- Holds one side of a finned cooling coil to the cabinet wall and closes the gap between them to air. One per unit, 1,500 a year.
- Datum: x outwards from the coil's centreline, y from the coil's front face (negative is out of the coil), z from mid-height, positive towards the coil's foot.
- The coil's end plate offers a 25 mm flange from x 221 to 246 at y 0, 1,524 long. Its fixing points: x 235, z 0 and ±662.
- Cabinet wall at x 285. Fixing points: y −18, z 0 and ±662.
- A 22.2 mm steam pipe crosses at x 268, z 211, about 10° off square to the coil's face.
- At the coil's foot, the drain pan's end plate is riveted to the wall. It reaches up to z 720, and its rivets reach in to x 280.5.
- Load: half of a 40 kg coil assembly, leaning 12°.
- Damp, cold air.

The gap from coil to wall is 64 mm wide and runs the full height, so the support may as well be the seal. An angle does both: a 64 mm web across the gap and a 30 mm leg along the wall, in 1.52 mm galvanised steel for the damp. Three rivets a side share about 200 N, under 70 N each.

The web is 1,524 mm long, the same as the coil. The leg stops 60 mm short of each end, which clears the drain pan's end plate at the foot. Beyond the leg, the web ends 5 mm from the wall.

The steam pipe has to pass, so I cut a notch 34 mm high from the wall in to x 255. Because the pipe crosses at a slant, it sweeps about 28 mm of height through the 30 mm leg, which leaves 3 mm above and below. The notch parts the leg, but 34 mm of web still joins the two halves. It is one laser-cut blank with one bend.

The angle alone does not seal the whole gap. The two 5 x 60 mm slots at its ends and the space around the steam pipe leave about 12 cm² open, 0.2% of the coil's face. So self-adhesive foam tape, 8 mm thick, covers them from the front once the coil is in. Each slot takes 70 mm of 15 mm wide closed-cell EPDM, which doesn't soak up condensate, stuck to the web and pushed against the wall. The steam pipe runs at about 100 °C, so the tape there is silicone: 60 mm of it, 50 mm wide, with a 20 mm hole that grips the pipe and a slit to get it on. From the wall it laps the notch by 20 mm towards the coil, and by 13 mm above and below. The model has the flange alone, without any of this tape.

CAD program (CadQuery, mm):

```python
"""Notched flange. The steam lance passes it."""

import cadquery as cq

WALL = 1.52
RIVET_HOLE = 5.1
INSIDE = 285
FINNED = 442
SLAB_H = 1524
STEAM_X = -268
LANCE_Z = (540, 700, 1100)

COIL_ROW = (100, SLAB_H / 2, SLAB_H - 100)


def make_coil_flange():
    """It carries the slab and closes the gap to the wall."""
    fold_h = SLAB_H - 120
    flange = (
        cq.Workplane("XY")
        .workplane(offset=-fold_h / 2)
        .polyline([
            (INSIDE, -30),
            (INSIDE, 0),
            (FINNED / 2, 0),
            (FINNED / 2, -WALL),
            (INSIDE - WALL, -WALL),
            (INSIDE - WALL, -30),
        ])
        .close()
        .extrude(fold_h)
    )
    flange = flange.edges("|Z and >X and >Y").fillet(2 * WALL)
    flange = flange.edges(
        cq.selectors.NearestToPointSelector((INSIDE - WALL, -WALL, 0))
    ).fillet(WALL)

    web = (
        cq.Workplane("XY")
        .box(INSIDE - 5 - FINNED / 2, WALL, SLAB_H, centered=(False, False, True))
        .translate((FINNED / 2, -WALL, 0))
    )
    slab_rivets = (
        cq.Workplane("XZ")
        .pushPoints([(FINNED / 2 + 14, z - SLAB_H / 2) for z in COIL_ROW])
        .circle(RIVET_HOLE / 2)
        .extrude(6, both=True)
    )
    coil_rivets = (
        cq.Workplane("YZ", origin=(INSIDE, 0, 0))
        .pushPoints([(-18, z - SLAB_H / 2) for z in COIL_ROW])
        .circle(RIVET_HOLE / 2)
        .extrude(6, both=True)
    )
    return flange.union(web).cut(slab_rivets).cut(coil_rivets)


# Foam tape closes the notch around the pipe, and the slots at the web's ends
z = SLAB_H / 2 - LANCE_Z[0] - 11
notch = (
    cq.Workplane("XY")
    .box(INSIDE + STEAM_X + 13, 30, 34, centered=(False, False, True))
    .translate((-STEAM_X - 13, -30, z))
)

result = make_coil_flange().cut(notch)
```
